- Drives the cross shaft that turns a robot's tool flange; reduction 13.5:1.
- Datum: the gear's pitch plane, on the shaft's axis, z toward the pinion.
- Pinion: cylindrical, two-start, right-hand, 9 mm pitch radius, 6 mm axial pitch, 25° flanks, 10.6 mm outside radius. Its axis lies at z 9, 20 mm aside; its thread runs from 22 to 42 mm along.
- Shaft: 22 mm with a 6 × 6 × 25 key, ending at z 10.5. A 34 mm plate clamps the gear against a shim at z −19.5.
- Another ring gear surrounds it like a cup: 96 mm inside, floor at z −9.5 with a 43.5 mm hole. The cup's own pinion, also 10.6 mm in outside radius, lies parallel to the first at z 3.5, 26.5 mm to the other side, and starts 42 mm along.
- Peak torque 37 N m, up to 200 rpm, in oil.
- 3,000 yearly.

Two starts and 13.5:1 give 27 teeth. The gear has to nest inside the other ring, so its disc is 88 mm across, 4 mm clear of the cup all round and about 1 mm clear of the end of the cup's pinion, and its underside stays 1.5 mm above the floor. The teeth fill the band from 32 to 44 mm radius.

The pinion's end reaches further in than the teeth do. A trough between hub and teeth, down to z −2.5, lets it pass with 0.9 mm to spare.

A 34 mm hub, 31 mm long, goes through the cup's hole to the shim. It ends 1 mm beyond the shaft, so the plate clamps the gear and not the shaft's end. If the key alone carried 37 N m, it would see about 70 MPa.

The flanks follow the pinion's thread and are slightly crowned, which keeps contact off the edges. No standard hob cuts that form, so they are milled. The 16MnCr5 is then case hardened, the bore ground and the teeth lapped with their pinion.

The part in build123d (millimetres):

```python
"""J6 ring gear."""

from dataclasses import dataclass
from math import asin, atan2, cos, degrees, hypot, pi, radians, sin, sqrt, tan
from build123d import *

LEAD_IN = 0.5


def polar(radius, angle, centre=(0, 0)):
    return centre[0] + radius * cos(radians(angle)), centre[1] + radius * sin(radians(angle))


FLANK_PLAY, CROWN = 0.01, 0.01
WORM_R, WORM_PITCH, WORM_FLANK, ADDENDUM, DEDENDUM = 9, 6, 25, 1.6, 2.1


@dataclass(frozen=True)
class Hypoid:
    """An offset gear set; hand is 1 for a right-hand pinion, and thread is its span from the ring's centre."""
    teeth: int
    starts: int
    hand: int
    offset: float
    inner: float
    outer: float
    thread: tuple

    @property
    def ratio(self):
        return self.teeth / self.starts


SMALL_SET = Hypoid(27, 2, 1, 20, 32, 44, (22, 42))  # J6


def half_section(points):
    """Half of a round piece, from (radius, height) points, in the XZ plane."""
    with BuildSketch(Plane.XZ) as sketch:
        with BuildLine():
            Polyline(*points, close=True)
        make_face()
    return sketch.sketch


@dataclass
class Side:
    """A flat place on a piece: the plane that it is sketched on, and the way out of the metal."""
    plane: Plane
    out: Vector

    def at(self, place=(0, 0), depth=0.0):
        return Location(Plane(self.plane.from_local_coords(tuple(place[:2])) - self.out * depth, self.plane.x_dir, self.out))

    def sketch(self, face, depth=0.0):
        return Pos(self.out * -depth) * (self.plane * face)

    def deeper(self, depth):
        return Side(Plane(self.plane.origin - self.out * depth, self.plane.x_dir, self.plane.z_dir), self.out)


def side(name, level, centre=(0, 0)):
    """The side that looks along "+X", "-Y" and so on; places on it are the other two of x, y, z, from centre."""
    flat, unit = {"X": (Plane.YZ, Vector(1, 0, 0)), "Y": (Plane.XZ, Vector(0, 1, 0)), "Z": (Plane.XY, Vector(0, 0, 1))}[name[1]]
    return Side(Plane(unit * level + flat.from_local_coords(centre), flat.x_dir, flat.z_dir), unit * (1 if name[0] == "+" else -1))


@dataclass
class Groove:
    """A ring-shaped groove from mouth to depth below the side: in the face itself, or, with a mouth, in the wall of a bore."""
    name: str
    on: Side
    inner: float
    outer: float
    depth: float
    mouth: float = 0

    def cut(self):
        near, far, where = self.inner / 2, self.outer / 2, self.on.at()
        revolve(where * half_section([(near, -self.mouth), (far, -self.mouth), (far, -self.depth), (near, -self.depth)]), where.z_axis, mode=Mode.SUBTRACT)


def machine(features):
    for feature in features:
        feature.cut()


def steps(start, lands, inside=False, edge=LEAD_IN):
    """The line of a turned piece along (diameter, end) lands, with a lead-in at every outer corner."""
    way, points = -1 if inside else 1, []
    for k, (d, end) in enumerate(lands):
        drops = [way * (d - lands[i][0]) / 2 if 0 <= i < len(lands) else 9 for i in (k - 1, k + 1)]
        points += [(d / 2 - way * edge, start), (d / 2, start + edge)] if drops[0] > 1.5 * edge > 0 else [(d / 2, start)]
        points += [(d / 2, end - edge), (d / 2 - way * edge, end)] if drops[1] > 1.5 * edge > 0 else [(d / 2, end)]
        start = end
    return points[::way]


def turned(start, outside, inside=None, edge=LEAD_IN):
    """The closed half section of a turned piece."""
    return steps(start, outside, edge=edge) + (steps(start, inside, True, edge) if inside else [(0, outside[-1][1]), (0, start)])


KEYWAY = {9: (3, 5.9), 12: (4, 7.8), 19: (6, 12.3), 22: (6, 13.8)}  # DIN 6885: shaft, width and reach from the axis


def keyway(bore):
    wide, reach = KEYWAY[bore]
    Box(reach, wide, 400, align=(Align.MIN, Align.CENTER, Align.CENTER), mode=Mode.SUBTRACT)


def thread_half(radius):
    """Half the width of a hypoid pinion's thread at a radius."""
    return WORM_PITCH / 4 - (radius - WORM_R) * tan(radians(WORM_FLANK))


def hypoid_flank(gears, radius, height, way):
    """A point on one flank of a ring's first tooth gap; height is from the pitch plane.
    The flank is the envelope of the pinion's thread as the two turn together, crowned toward its ends, its tip and its root."""
    base, down = gears.teeth * WORM_PITCH / (2 * pi), WORM_R - height
    play = FLANK_PLAY + CROWN * (((2 * radius - gears.inner - gears.outer) / (gears.outer - gears.inner)) ** 2 + (height / ADDENDUM) ** 2)
    chord = sqrt((WORM_R + DEDENDUM + 0.2) ** 2 - down ** 2)

    def swept(across):
        aside, wind = gears.offset + across, gears.starts * WORM_PITCH * atan2(across, down) / (2 * pi)
        return asin(aside / radius) + (sqrt(radius ** 2 - aside ** 2) - wind + way * (thread_half(hypot(across, down)) + play)) / base

    angle = way * max(way * swept(chord * k / 60) for k in range(-60, 61))
    return (*polar(radius, gears.hand * degrees(angle)), height)


def tooth_gap(left, right):
    """The outline between two flanks, each given as points from root to tip."""
    left, right = ([Vector(p) for p in flank] for flank in (left, right))
    return Wire([Edge.make_spline(left), Edge.make_line(left[-1], right[-1]), Edge.make_spline(right[::-1]), Edge.make_line(right[0], left[0])])


J6_RING_BORE = 22
J6_RING_HUB = 34
J6_HUB_ENDS = (-19.5, 11.5)
J6_RING_FLOOR = 2.5
J6_RING_BLANK = turned(J6_HUB_ENDS[0], [(J6_RING_HUB, -8), (2 * SMALL_SET.outer, ADDENDUM), (J6_RING_HUB, J6_HUB_ENDS[1])], [(J6_RING_BORE, J6_HUB_ENDS[1])])
J6_RING_CUTS = [Groove("trough", side("+Z", ADDENDUM), J6_RING_HUB + 4, 2 * SMALL_SET.inner, ADDENDUM + J6_RING_FLOOR)]
gears = SMALL_SET
profile = J6_RING_BLANK
keyed = J6_RING_BORE
features = J6_RING_CUTS

radii = [gears.inner - 0.5 + (gears.outer - gears.inner + 1) * k / 6 for k in range(7)]
heights = (-DEDENDUM, -1.3, -0.4, 0.7, ADDENDUM + 0.2)
gap = Solid.make_loft([tooth_gap(*([hypoid_flank(gears, r, h, way) for h in heights] for way in (-1, 1))) for r in radii])
with BuildPart() as ring:
    revolve(half_section(profile), Axis.Z)
    if keyed:
        keyway(keyed)
    machine(features)
    with PolarLocations(0, gears.teeth):
        add(gap, mode=Mode.SUBTRACT)

result = ring.part
```
